A sliding shelf's rail must stop against a steel tab on the rail that carries it, hold a blow of 500 N there, and let go when a finger presses from the front. The part that does this sits in the shelf rail's channel; measured from the tab's rear face and from the channel's floor, the tab is 1.5 mm thick, 12 mm wide and ends 6.1 mm above the floor, the floor has 3.1 mm holes at 44 and 56 mm behind, and a ball cage passes 8.3 mm up. The channel's raceways bulge inward to 11.6 mm apart, over hollows of 1 mm radius centred 5.3 mm from the middle; the shelf must click back in by itself, and 20,000 are needed a year.

A stop that a finger can move asks for a spring and a strut in one, so I mould it in acetal, 10 mm wide and 80 mm long.

A foot 3 mm thick is riveted to the floor. From it an arm rises forward to a square tooth, 7.9 mm up, which catches the tab by 1.8 mm: 500 N on 18 mm² is 28 MPa. The arm slopes away from the floor, so the blow drives the tooth deeper instead of letting it slip. Below the tooth are 3.9 mm of room to press it clear.

The tip runs on 18 mm ahead, under the tab, to where a finger reaches it. It passes 0.3 mm below the tab's edge, and a bevel leads it in. The arm's long back is the ramp that clicks past the tab when the shelf returns.

Round runners along the foot lie in the hollows and keep it down, so the rivets take only thrust.

CAD program (CadQuery, mm):

```python
"""Release lever. A riveted foot and a springy arm. Its square tooth stands against the middle rail's tab, and a pull drives it deeper, until the tip is pressed in."""

import cadquery as cq
from math import cos, radians, sin

HEAD_H = 0.9
RIVET_HOLE = 3.1
STRIP, CORNER_R = 1.2, 1
MIDDLE_T, MIDDLE_R = 1.5, 1.2  # right out, the middle rail alone bears the load and a push from the side
CORNER, MIDDLE_CORNER = STRIP + CORNER_R, MIDDLE_T + MIDDLE_R
OUTER_H = 32
INNER_LIP = 1.3
BALL_D = 3.5  # picked within 0.03 to suit each run of rails; one size here
RACE_R, WRAP = 1.8, 30  # a raceway holds its ball WRAP degrees to each side
SEAT = RACE_R - BALL_D / 2  # from a ball's centre to its raceway's, so that it touches both rails
MIDDLE_BACK = STRIP + HEAD_H + 0.5  # passes over the screw heads
TO_CORNER, TO_MIDDLE, TO_RACE = CORNER + RACE_R, MIDDLE_CORNER + RACE_R, MIDDLE_T + 2 * RACE_R  # from a raceway's centre to the next bend's
SIN, COS = sin(radians(WRAP)), cos(radians(WRAP))
OUTER_ROW_Y, OUTER_ROW_Z = OUTER_H / 2 - STRIP - BALL_D / 2, MIDDLE_BACK + MIDDLE_CORNER + TO_MIDDLE * SIN
INNER_ROW_Y, INNER_ROW_Z = OUTER_ROW_Y + 2 * SEAT - TO_RACE * COS, OUTER_ROW_Z + TO_RACE * SIN
SLIDE_W = INNER_ROW_Z + TO_CORNER * SIN + CORNER
INNER_SECTION = (STRIP, INNER_ROW_Y + SEAT - TO_CORNER * COS, [(90 + WRAP, CORNER_R, 0), (-2 * WRAP, RACE_R, 0), (WRAP, CORNER_R, INNER_LIP)])
MIDDLE_TAB = (12, 4.4)
LEVER_W, LEVER_T, BUTTON_T, TOOTH_T = 10, 3, 1.5, 4
LEVER_TIP, LEVER_ROOT, LEVER_END = -18, 38, 62
STOP_Z = SLIDE_W - STRIP - MIDDLE_BACK - MIDDLE_TAB[1]
BUTTON_Z, TOOTH_Z, TOOTH_LAND = STOP_Z - 0.3, STOP_Z + 1.8, 3
TIP_L, TIP_DROP = 2, 0.5  # a bevel that leads the tip under the tab
RIVETS = [44, 56]
RUNNER_R = CORNER_R - 0.1  # along the foot, under the raceways: they keep it down on the web, and the rivets take the thrust
LEVER_UNDERSIDE = [(LEVER_END, 0), (LEVER_ROOT, 0), (0, TOOTH_Z - TOOTH_T), (LEVER_TIP, BUTTON_Z - BUTTON_T)]

# the arm's back is the ramp that clicks past the tab when the tray is refitted
lever = (
    cq.Workplane("XZ")
    .polyline([*LEVER_UNDERSIDE, (LEVER_TIP, BUTTON_Z - TIP_DROP), (LEVER_TIP + TIP_L, BUTTON_Z), (0, BUTTON_Z),
               (0, TOOTH_Z), (TOOTH_LAND, TOOTH_Z), (LEVER_ROOT, LEVER_T), (LEVER_END, LEVER_T)])
    .close()
    .extrude(LEVER_W / 2, both=True)
)
runners = (
    cq.Workplane("YZ", origin=(LEVER_ROOT, 0, 0))
    .pushPoints([(-INNER_SECTION[1], CORNER_R), (INNER_SECTION[1], CORNER_R)])
    .circle(RUNNER_R)
    .extrude(LEVER_END - LEVER_ROOT)
)
rivet_holes = (
    cq.Workplane("XY")
    .pushPoints([(x, 0) for x in RIVETS])
    .circle(RIVET_HOLE / 2)
    .extrude(LEVER_T)
)

result = lever.union(runners).cut(rivet_holes)
```
